- Leads grease from one outlet in a carriage into two guide blocks.
- It sits in the 8 mm gap between the blocks' facing ends, which butt against it and are spaced by it.
- Datum: rail's centre line, middle of the gap, carriage's underside.
- Grease outlet in the carriage's underside at x 14, with its own O-ring.
- Each block has a 3 mm port at x 0, 4 mm below the carriage.
- The carriage has M3 threads at x −16 and −7, in the middle of the gap.
- The rail's top runs 8.4 mm below the carriage and must not be touched.
- Blocks are 50 wide.
- 600 a year.

Grease has to turn from one vertical outlet to two ports that face each other. Three straight drillings do it: 2.5 mm down from the outlet, 2.5 mm across from the right end to the middle, and 3 mm through to both faces. An M3 thread in the right end takes a plug.

It is a milled 6061-T6 bar, 40 × 8 × 7.8 mm. The 8 mm faces set the distance between the blocks, so they are machined. The height leaves 0.6 mm above the rail.

Each port has a seat for a 4 × 1 mm O-ring, 0.75 mm deep, which squeezes the cord by a quarter when the block butts on the metal.

The two M3 screws come from below, on the side away from the grease. Their heads are sunk 3.3 mm, so they stay clear of the rail too.

The model, in CadQuery:

```python
"""Grease manifold. Leads the grease from the carriage's outlet into the end ports of both guide blocks.

Drawn the way up it is fitted, with the rail's centre line at x 0, the middle of the gap at y 5.5 and the carriage's underside at z 24.3.
"""

import cadquery as cq

CLEAR = {2: 2.4, 3: 3.4, 4: 4.5, 5: 5.5, 6: 6.6}
CBORE = {3: 6, 4: 7.5, 5: 9.5, 6: 11}
RAIL_Z = 7.3
GUIDE_H = 17
GUIDE_PORT = 13
MANIFOLD_Y, MANIFOLD_T = 5.5, 8  # the blocks butt on the grease manifold between them
NUT_D = 28
SLIDER_Z = RAIL_Z + GUIDE_H
GREASE_WAY = 2.5
WELL_X = NUT_D / 2
PORT_D = 3
GUIDE_WELL = (WELL_X, MANIFOLD_Y, SLIDER_Z)
MANIFOLD_W = 40
MANIFOLD_Z = 16.5
MANIFOLD_GRIP = 4.5
MANIFOLD_PLUG_THREAD = 4
MANIFOLD_SCREWS, PORT_Z = [(x, MANIFOLD_Y) for x in (-16, -7)], RAIL_Z + GUIDE_PORT
SEAL_CORD = 1
SEAL_SEAT = 0.75
PORT_SEAL = 4
RIGHT = (1, 0, 0)
DOWN = (0, 0, -1)

MANIFOLD_PORTS = [
    ((0, MANIFOLD_Y - MANIFOLD_T / 2, PORT_Z), "XZ"),
    ((0, MANIFOLD_Y + MANIFOLD_T / 2, PORT_Z), "ZX"),
]
MANIFOLD_PLUG = (MANIFOLD_W / 2, MANIFOLD_Y, PORT_Z)

part = (
    cq.Workplane("XY", origin=(0, MANIFOLD_Y, MANIFOLD_Z))
    .box(MANIFOLD_W, MANIFOLD_T, SLIDER_Z - MANIFOLD_Z, centered=(True, True, False))
    .copyWorkplane(cq.Workplane("XY", origin=GUIDE_WELL))
    .hole(GREASE_WAY, SLIDER_Z - PORT_Z)
    .copyWorkplane(cq.Workplane("YZ", origin=MANIFOLD_PLUG))
    .cboreHole(GREASE_WAY, 3, MANIFOLD_PLUG_THREAD, depth=MANIFOLD_W / 2)
)

for mouth, plane in MANIFOLD_PORTS:
    part = part.copyWorkplane(cq.Workplane(plane, origin=mouth)).cboreHole(
        PORT_D, PORT_SEAL + 2 * SEAL_CORD, SEAL_SEAT, depth=MANIFOLD_T / 2
    )

underside = cq.Plane(origin=(0, MANIFOLD_Y, MANIFOLD_Z), xDir=RIGHT, normal=DOWN)
part = (
    part.copyWorkplane(cq.Workplane(underside))
    .pushPoints([(x, MANIFOLD_Y - y) for x, y in MANIFOLD_SCREWS])
    .cboreHole(CLEAR[3], CBORE[3], SLIDER_Z - MANIFOLD_Z - MANIFOLD_GRIP)
)

result = part
```
